- The front cross member of a drone's welded landing frame. It joins two legs and carries tools.
- Datum: its middle; x runs along it.
- At x = ±256 a leg is welded below and a strut above, both 25 square, with their sides along and across the rail. Two upright round posts of 12, at x = ±244 and ±268, link leg and strut through the rail.
- Lengthwise rails, 20 square, are welded to its back at x = ±264 and ±432.
- M5 bolts pass through: upright at x = ±57 and ±303, level from front to back at x = ±30, 210 and 228. Each runs in a welded bush of 10 outside.
- Hard landing: 4.9 kN along each leg and 640 N m of bending where it meets the rail, in the plane of the leg's diagonal lean.
- The whole frame is heat-treated after welding. Low mass matters.
- 100 a year, outdoors.

I use rectangular tube, 25 wide and 20 high, sawn to 964 and drilled in a jig. 42CrMo4 can be welded with preheat and then hardened with the whole frame, which the landing load calls for.

The wall is 1.2, so the rail weighs about 0.7 kg. Such a wall cannot pass the leg's bending by itself: with the diagonal lean, 450 N m acts along the rail, which makes 450 / 0.024 = 19 kN at each post. The rail therefore has pairs of 12.2 holes right through, and the posts carry that force straight from leg to strut.

The bolt places get 10.2 holes for the bushes, which keep the bolts from crushing the tube. All holes have 0.1 round the bush or post for the weld's fit-up.

The ends stay open and run 40 past the outer lengthwise rails.

CAD program (CadQuery, mm):

```python
"""Front rail."""

"""A tube along Z; Y is up in the frame. holes: (place, "up" or "front"); posts: the places of the knees' posts."""

import cadquery as cq

RAIL_AT = 256
RAIL_H = 20
RAIL_W = 25
RAIL_L = 964
CROSS_WALL = 1.2
TUBE_CORNER = 2
RAIL_BUSH_HOLE = 10.2
KNEE_POST_HOLE = 12.2
KNEE_POST_PITCH = 24
HOUSING_BOLT_X = 30
LANCE_ARM_X = 57
BREAKER_X = 303
WHIP_BOLTS = (210, 228)
SIDES = (1, -1)


def box_tube(width, height, wall, length):
    outer = cq.Workplane("XY").box(width, height, length).edges("|Z").fillet(TUBE_CORNER)
    inner = (
        cq.Workplane("XY")
        .box(width - 2 * wall, height - 2 * wall, length)
        .edges("|Z")
        .fillet(TUBE_CORNER - wall)
    )
    return outer.cut(inner)


def cross_pins(plane, places, diameter):
    return (
        cq.Workplane(plane)
        .pushPoints([(0, z) for z in places])
        .circle(diameter / 2)
        .extrude(RAIL_W, both=True)
    )


ACROSS = {"up": "XZ", "front": "YZ"}
FRONT_RAIL_HOLES = [(side * z, way) for side in SIDES for z, way in ((BREAKER_X, "up"), (LANCE_ARM_X, "up"), (HOUSING_BOLT_X, "front"))] + [(z, "front") for z in WHIP_BOLTS]
KNEE_POSTS = [RAIL_AT + side * KNEE_POST_PITCH / 2 for side in SIDES]
FRONT_RAIL_POSTS = [side * x for side in SIDES for x in KNEE_POSTS]

result = box_tube(RAIL_W, RAIL_H, CROSS_WALL, RAIL_L)
for way, plane in ACROSS.items():
    places = [z for z, hole_way in FRONT_RAIL_HOLES if hole_way == way]
    result = result.cut(cross_pins(plane, places, RAIL_BUSH_HOLE))
result = result.cut(cross_pins(ACROSS["up"], FRONT_RAIL_POSTS, KNEE_POST_HOLE))
```
